An air-line lubricator is topped up with VG32 oil through a hole in its die-cast body, and this part closes that hole against 1.0 MPa of air, proof 1.5 MPa. From the seat downwards the body has a gland 8.4 mm across and 0.8 mm deep for a 6 × 1 mm O-ring, a 6.2 mm bore to 2.3 mm, and an M6 thread from there to 11.5 mm; above the seat is a 10.4 mm well, 2.25 mm deep at its shallowest, from which nothing may stand out. Users open it with a common hand tool, indoors, with the air shut off but perhaps some pressure left, and 200,000 a year are wanted.

This is a short screw with a wide head, and at 200,000 a year cold heading makes it with almost no waste. I use C10C steel, roll the thread and zinc-plate it against rust.

The 10 mm head covers the 8.4 mm gland and lands on metal 0.8 mm wide all round. That squeezes the 1 mm O-ring to 0.8 mm however hard the plug is tightened. The head is 2.2 mm high and so stays inside the well. Its slot, 1.2 mm wide and deep, takes a flat screwdriver and leaves 1 mm of head below it.

Proof pressure over the gland pushes with 1.5 × 55 = 83 N, little for M6. The shank is 10 mm long for another reason. With 7.7 mm of thread engaged, the O-ring loses its squeeze after 0.2 mm of lift, a fifth of a turn, while seven turns still hold. Leftover air escapes before the plug is free.

The part in CadQuery (millimetres):

```python
"""Fill plug."""

import cadquery as cq

M6 = (6, 1)
PLUG_D = 10
PLUG_HEAD = 2.2
PLUG_L = 10
PLUG_SLOT = 1.2

plug = (
    cq.Workplane("XY")
    .circle(PLUG_D / 2)
    .extrude(PLUG_HEAD)
    .faces(">Z")
    .edges()
    .fillet(0.4)
    .faces("<Z")
    .workplane()
    .circle(M6[0] / 2)
    .extrude(PLUG_L)
    .faces(">Z")
    .workplane()
    .rect(2 * PLUG_D, PLUG_SLOT)
    .cutBlind(-PLUG_SLOT)
)

result = plug
```
